- Closes one end of a machine's hood, 1,060 mm long and 340 mm high. The hood holds fan filter units, which draw their air from inside it and filter it.
- Measured from the hood's lower left outer corner, seen from outside:
  - Welded frame of 30 mm tubes with 3 mm walls, right round the opening, its face 1.5 mm inside the outer line.
  - Front and rear faces fill the first and last 1.5 mm of the length.
  - The roof sheet's top is at 340 mm, and its edge is 2 mm inside the outer line; that edge is to be covered.
  - A clear pane below ends 1 mm under the hood.
- Loads: its own weight and hands during service; it comes off seldom.
- Clean room at 20 to 25 °C, wiped with alcohol and water.
- Both ends take the same part: 40 a year.

Only hands press on this panel, during service, and tubes back it all round. A flat sheet of 1.5 mm stainless 304 does the job and comes flush with the outer line. It is laser cut and brushed, with no bends and no tooling for 40 a year.

The sheet is 1,056 x 340 mm, which leaves a 0.5 mm seam to the front and rear faces. It runs up to the roof's top and so hides the roof's edge. The seams need no seal: air that leaks in there is drawn through the filters like the rest.

Six M5 screws hold it, three along the lower edge and three along the upper, in 5.5 mm holes. They thread into the tubes' 3 mm wall. It is seldom removed, so plain screws serve and keyholes would gain nothing. At 1.056 x 0.34 x 1.5 x 7.9 = 4.3 kg one person can hold it while the screws go in. The hole pattern is symmetrical from end to end, so one part fits both ends.

CAD program (CadQuery, mm):

```python
"""Hood side, seen from outside, with its outer face on z = 0.

x runs from the hood's left outer corner. y is the height above the floor: the hood's lower edge is at y = 1560.
"""

import cadquery as cq


def grid(xs, ys):
    return [(x, y) for x in xs for y in ys]


DEPTH = 1060
HEIGHT = 1900
HOOD_Z = 1560
SHEET = 1.5
SEAM = 0.5
CLEAR = {3: 3.4, 4: 4.5, 5: 5.5, 6: 6.6}
HOOD_SCREW = 11
HOOD_ROWS = (HOOD_Z + 9, HEIGHT - 10)


def hood_screws(width):
    return grid((HOOD_SCREW, width / 2, width - HOOD_SCREW), HOOD_ROWS)


def hood_face(width, inset):
    return (
        cq.Workplane("XY")
        .workplane(offset=-SHEET)
        .moveTo(width / 2, (HOOD_Z + HEIGHT) / 2)
        .rect(width - 2 * inset, HEIGHT - HOOD_Z)
        .extrude(SHEET)
        .cut(
            cq.Workplane("XY")
            .workplane(offset=-SHEET)
            .pushPoints(hood_screws(width))
            .circle(CLEAR[5] / 2)
            .extrude(SHEET)
        )
    )


result = hood_face(DEPTH, SHEET + SEAM)
```
